- One side of a drum trolley's toe end. The trolley stands on it, then rocks over it through 90°.
- Datum: y from the handle post's axis, z from the floor, with the trolley on its wheels.
- Lower run at z = 117.5, butted at y = 370 (1 mm gap) to a tube of 25 mm outside and 21 mm bore, over a 20.6 mm spigot.
- A cross tie meets the lower run at y = 630.
- Toe post on y = 860. A 25 mm rail meets it at z = 568.
- A flat cross bar seats against it at y = 858, z = 606 to 632. The drum's rim puts 1,226 N on the bar, within 12 mm of this part's plane.
- An 18 mm axle tube, centred on y = 709.5, z = 100, touches it from below and carries 200 mm wheels.
- Drum: 2,450 N at y = 416, z = 764. Starting moment at most 1,350 N m; wheels take over within 25°.
- Quantity: 6,000 a year.

The starting moment settles the shape. A square corner with a 55 mm bend would pivot at z = 172 and need 2,450 N × 0.591 m = 1,450 N m. A slope 130 mm high, at 40° from the floor, lifts the pivot to z = 273 and brings the moment down to 1,200 N m. The tyres then touch at 19°.

It is an S355 tube, 25 x 2, to match its neighbour, with two bends of 55 mm radius in one plane. The lower bend's outside rests on the axle tube.

The post's tip is pressed flat, 4 mm thick and about 38 mm wide, after a 30 mm taper that starts 8 mm above the top rail's axis. This gives the cross bar a flat seat right under the drum's rim. Loaded at the bar's far edge, the root of the flat sees 1,226 N × 26 mm = 32 N m, or 328 MPa against 355 if the two pressed walls act as one; this needs a test.

The part in FreeCAD (millimetres):

```python
"""Rocker. Toe upright with its flattened tip, slope and heel."""

from math import cos, pi, radians, sin, tan
import FreeCAD as App
import Part
from FreeCAD import Vector

TUBE_D = 25
TUBE_WALL = 2  # one stock for the whole frame, sized for tipping 250 kg
BEND_R = 55
LENGTH = 860
TOP_Z = 568
ROCKER_RISE, ROCKER_ANGLE = 130, 40  # angle from the floor
SEAM_Y = 370  # this tube and the one it butts against meet where the bottom rail's bending passes through zero, and the weld is dressed flush
SEAM_GAP = 1
FLAT_RUN = 1.2 * TUBE_D
TIP_LAP = 22  # the upright's tip behind the toe bar
TOE_Z = TOP_Z + 38
BRACKET_T = 5
CASTOR_H = 100
RAIL_Z = CASTOR_H + BRACKET_T + TUBE_D / 2
KNEE_Z = RAIL_Z + ROCKER_RISE
HEEL_Y = LENGTH - ROCKER_RISE / tan(radians(ROCKER_ANGLE))


def circle(radius, center):
    return Part.Wire(Part.makeCircle(radius, center, Vector(0, 0, 1)))


def slot(width, height, center):
    half = (width - height) / 2
    r = height / 2
    a = center + Vector(half, r, 0)
    b = center + Vector(-half, r, 0)
    c = center + Vector(-half, -r, 0)
    d = center + Vector(half, -r, 0)
    # each straight side is a single edge, so the loft has four sides
    return Part.Wire([
        Part.LineSegment(a, b).toShape(),
        Part.Arc(b, center + Vector(-half - r, 0, 0), c).toShape(),
        Part.LineSegment(c, d).toShape(),
        Part.Arc(d, center + Vector(half + r, 0, 0), a).toShape(),
    ])


def squeezed_end(origin, flat):
    """A tube's end, round at the origin and pressed shut further up."""
    inside = pi * (TUBE_D - TUBE_WALL) / 2 - TUBE_WALL
    top = origin + Vector(0, 0, FLAT_RUN)
    shut = slot(inside + 2 * TUBE_WALL, 2 * TUBE_WALL, top)
    outer = Part.makeLoft([circle(TUBE_D / 2, origin), shut], True)
    tip = Part.Face(shut).extrude(Vector(0, 0, flat))
    bore = Part.makeLoft(
        [circle(TUBE_D / 2 - TUBE_WALL, origin), slot(inside, 0.05, top)], True
    )
    return outer.fuse(tip).cut(bore)


neck = TOE_Z - FLAT_RUN

# distances from the corners to the ends of their bends
knee = BEND_R * tan(radians(90 - ROCKER_ANGLE) / 2)
heel = BEND_R * tan(radians(ROCKER_ANGLE) / 2)
run, rise = cos(radians(ROCKER_ANGLE)), sin(radians(ROCKER_ANGLE))

# half the angle each bend turns through
knee_half = radians(90 - ROCKER_ANGLE) / 2
heel_half = radians(ROCKER_ANGLE) / 2

start = Vector(0, LENGTH, neck)
knee_top = Vector(0, LENGTH, KNEE_Z + knee)
knee_mid = knee_top + Vector(0, BEND_R * (cos(knee_half) - 1), -BEND_R * sin(knee_half))
knee_end = Vector(0, LENGTH - knee * run, KNEE_Z - knee * rise)
heel_top = Vector(0, HEEL_Y + heel * run, RAIL_Z + heel * rise)
heel_end = Vector(0, HEEL_Y - heel, RAIL_Z)
heel_mid = heel_end + Vector(0, BEND_R * sin(heel_half), BEND_R * (1 - cos(heel_half)))
seam = Vector(0, SEAM_Y + SEAM_GAP / 2, RAIL_Z)

path = Part.Wire([
    Part.LineSegment(start, knee_top).toShape(),
    Part.Arc(knee_top, knee_mid, knee_end).toShape(),
    Part.LineSegment(knee_end, heel_top).toShape(),
    Part.Arc(heel_top, heel_mid, heel_end).toShape(),
    Part.LineSegment(heel_end, seam).toShape(),
])

tube = path.makePipeShell([circle(TUBE_D / 2, start)], True, False)
tube = tube.cut(path.makePipeShell([circle(TUBE_D / 2 - TUBE_WALL, start)], True, False))

rocker = tube.fuse(squeezed_end(start, TIP_LAP)).removeSplitter()

result = rocker
Part.show(result)
```
